Frame and pressure wall of an air cylinder: 10 bar, 15 bar proof. Depths in mm from the front face, offsets from the bore axis.

- Piston seal: 40 H8 bore, working from 23.5 to 36.7.
- Front collar: 42 mm flange, stopped by a 30° cone down to 40 mm, starting at 4.8. DIN 472 42 × 1.75 ring, front at 1.8, takes 3 kN forward. Air enters at 12 to 15.
- Rear cover, fitted from the front: 40 mm head at 40.5 to 45.3, then 37.5 mm boss, pressed in, to 47.5. Takes 3 kN rearward. Air enters at 37.5 to 40.5.
- Two 8 × 20 bushes, pressed in, starting at 0.2, at (20, 20) and (−20, −20). Key access from behind.
- M5 cap screws at the square's other corners, heads sunk at either end.
- Top: G 1/8 ports at 11 and 41.5.
- Round 4 mm magnetic switches, all sides.

Room: 60 × 65 × 55. Yearly: 3,000.

Switches on every side mean undercut grooves along the whole length, so I extrude the section in aluminium, which does not screen a magnet. The bore is honed and hard anodised for the seal. The press seats of the bushes and the cover's boss stay bare, at H7.

The panels form a 48 mm square. A 9 mm counterbore centred 20 mm out would break through them, so the corners swell to 52 mm. The ports need 10.15 mm of depth. A ridge rising 31 mm above the axis gives it and leaves 0.83 mm over the bore.

The cover's 3 kN goes into a shoulder 2.2 mm thick, left in the solid: 3,000 / (π × 40 × 2.2) = 11 MPa in shear. The ring groove leaves a 1.8 mm land at the front.

Each 3 mm air drilling sits 2.5 mm off its port's centre, to enter where air is wanted. The bush seats end in 7 mm holes, open at the rear for the key. Counterbores 7 mm deep at both ends sink the screw heads.

CAD program (build123d, mm):

```python
"""Body. The bore's axis is z, with the front face at z = 0, depths toward -z and y up."""

from math import isclose, radians, tan
from build123d import *

BORE = 40
EDGE = 0.3
SMALL_EDGE = 0.2
LEAD_ANGLE = 30  # of the lead-in on the bore, which squeezes the seals as they pass
LEAD_RUN = 1 / tan(radians(LEAD_ANGLE))
G1_8 = (9.728, 0.907, 8.8)  # ISO 228-1 G 1/8
BODY_L = 49.5
BODY_W = 52
BODY_H = 57
PANEL_W = 48
CORNER_PITCH = 40
LOBE_FLAT = 2
RIDGE_TOP_W = 14.5
RIDGE_FOOT_W = 16
SWITCH_D = 4.2  # C-slot for round 4 mm cylinder switches
SWITCH_MOUTH = 3
SWITCH_ASIDE = 12.4
SWITCH_OUT = 21.8
DIE_R = 0.4
AXIS_Z = BODY_W / 2
CORNER = CORNER_PITCH / 2
RIDGE_TOP = BODY_H - AXIS_Z
GUIDES = [(CORNER, CORNER), (-CORNER, -CORNER)]
MOUNTS = [(-CORNER, CORNER), (CORNER, -CORNER)]
HONED_D = BORE + 0.04  # before hard anodising, which closes it to 40 H8
MOUNT_D = 5.5  # for M5 through bolts, ISO 273
MOUNT_CBORE_D = 9
MOUNT_CBORE_L = 7
GUIDE_HOLE_D = 7
BUSH_D = 8
BUSH_L = 20
BUSH_AT = 0.2
MOUTH_D = 42
RING_GROOVE_D = 44.5
RING_GROOVE_W = 1.85
RING_GROOVE_AT = 1.8  # a shorter land than the standard's; 8 MPa of shear at the 15 bar proof pressure
COLLAR_AT = 0.5
STEP_AT = 4.8  # a cone from mouth to bore, ahead of the front port, leads the seals in and stops the collar
GALLERY_AT = 11.5  # behind the collar's front face: from here the front port's air runs round the collar
RECESS_D = 40
RECESS_L = 2
COVER_SEAT_D = 37.5
COVER_T = 7
COVER_HEAD_T = 4.8
SHOULDER_ROOT_R = 0.25
COVER_AT = BODY_L - RECESS_L - COVER_T
SHOULDER_AT = COVER_AT + COVER_HEAD_T
PORTS_AT = (11, BODY_L - 8)
PORT_SINK_D = 10.4
PORT_THREAD_L = 7.4  # of full thread, ISO 16030
PORT_TAP_LEAD = 1.5  # pitches, of a bottoming tap
PORT_L = 10.15
ORIFICE_D = 3
PORT_TAP_L = PORT_THREAD_L + PORT_TAP_LEAD * G1_8[1]
ORIFICES_AT = (COLLAR_AT + GALLERY_AT + ORIFICE_D / 2, COVER_AT - ORIFICE_D / 2)


def half_section(points):
    """The face to revolve about z, from (diameter, depth) corners."""
    with BuildSketch(Plane.XZ, mode=Mode.PRIVATE) as section:
        with BuildLine():
            Polyline([(d / 2, -depth) for d, depth in points], close=True)
        make_face()
    return section.sketch


def band(inner_d, outer_d, at, width):
    """The half section of a plain ring or groove."""
    return half_section([(inner_d, at), (outer_d, at), (outer_d, at + width), (inner_d, at + width)])


def outward(vertex):
    """How far out a corner of the section lies, toward the nearest of its four faces."""
    return max(abs(vertex.X), abs(vertex.Y))


def aside(vertex):
    """How far it lies from that face's middle."""
    return min(abs(vertex.X), abs(vertex.Y))


def body_section():
    """The extrusion's outline: four panels, four lobes, the port ridge and eight switch grooves."""
    panel, outside = PANEL_W / 2, BODY_W / 2
    flat = CORNER - LOBE_FLAT
    foot = flat - (outside - panel)
    with BuildSketch(mode=Mode.PRIVATE) as lobe:
        Polygon((foot, foot), (panel, foot), (outside, flat), (outside, outside), (flat, outside), (foot, panel), align=None)
        fillet(lobe.vertices().sort_by_distance((outside, outside, 0))[0], outside - CORNER)
    with BuildSketch(mode=Mode.PRIVATE) as section:
        Rectangle(PANEL_W, PANEL_W)
        with PolarLocations(0, 4):
            add(lobe.sketch)
        Polygon((-RIDGE_FOOT_W / 2, panel), (RIDGE_FOOT_W / 2, panel), (RIDGE_TOP_W / 2, RIDGE_TOP), (-RIDGE_TOP_W / 2, RIDGE_TOP), align=None)
        fillet([v for v in section.vertices() if not isclose(aside(v), CORNER)], DIE_R)
        with PolarLocations(SWITCH_OUT, 4), Locations((0, SWITCH_ASIDE), (0, -SWITCH_ASIDE)):
            Circle(SWITCH_D / 2, mode=Mode.SUBTRACT)
            Rectangle(SWITCH_D, SWITCH_MOUTH, align=(Align.MIN, Align.CENTER), mode=Mode.SUBTRACT)
        fillet([v for v in section.vertices() if isclose(outward(v), panel) and isclose(abs(aside(v) - SWITCH_ASIDE), SWITCH_MOUTH / 2)], DIE_R)
    return section.sketch


floor = BODY_L - RECESS_L
rear = Plane((0, 0, -BODY_L), x_dir=(1, 0, 0), z_dir=(0, 0, -1))
top = Plane((0, RIDGE_TOP, 0), x_dir=(1, 0, 0), z_dir=(0, 1, 0))
with BuildPart() as body:
    extrude(body_section(), BODY_L, dir=(0, 0, -1))
    # Collar seat, bore, the cover's shoulder and seat, rear recess
    revolve(half_section([(0, 0), (MOUTH_D + 2 * EDGE, 0), (MOUTH_D, EDGE), (MOUTH_D, STEP_AT),
                          (HONED_D, STEP_AT + (MOUTH_D - HONED_D) / 2 * LEAD_RUN), (HONED_D, SHOULDER_AT),
                          (COVER_SEAT_D + 2 * EDGE, SHOULDER_AT), (COVER_SEAT_D, SHOULDER_AT + EDGE), (COVER_SEAT_D, floor),
                          (RECESS_D, floor), (RECESS_D, BODY_L - EDGE), (RECESS_D + 2 * EDGE, BODY_L), (0, BODY_L)]), Axis.Z, mode=Mode.SUBTRACT)
    rims = body.edges().filter_by(GeomType.CIRCLE)
    fillet([rims.sort_by_distance((d / 2, 0, -at))[0] for d, at in ((HONED_D, SHOULDER_AT), (RECESS_D, floor))], SHOULDER_ROOT_R)
    revolve(band(BORE, RING_GROOVE_D, RING_GROOVE_AT, RING_GROOVE_W), Axis.Z, mode=Mode.SUBTRACT)
    # Mounting holes
    with Locations(MOUNTS):
        Hole(MOUNT_D / 2)
        CounterSinkHole(MOUNT_CBORE_D / 2, MOUNT_CBORE_D / 2 + SMALL_EDGE, MOUNT_CBORE_L, 90)
    with Locations(rear), Locations([(x, -y) for x, y in MOUNTS]):
        Hole(MOUNT_CBORE_D / 2, MOUNT_CBORE_L)
    # Guide holes and bush seats
    with Locations(GUIDES):
        Hole(GUIDE_HOLE_D / 2)
        CounterSinkHole(BUSH_D / 2, BUSH_D / 2 + EDGE, BUSH_AT + BUSH_L, 90)
    # G 1/8 ports and their drillings into the two chambers
    with Locations(top), Locations([(0, at) for at in PORTS_AT]):
        CounterSinkHole(G1_8[0] / 2, PORT_SINK_D / 2, PORT_TAP_L, 90)
        Hole(G1_8[2] / 2, PORT_L)
    with Locations(top), Locations([(0, at) for at in ORIFICES_AT]):
        Hole(ORIFICE_D / 2, RIDGE_TOP)

result = body.part
```
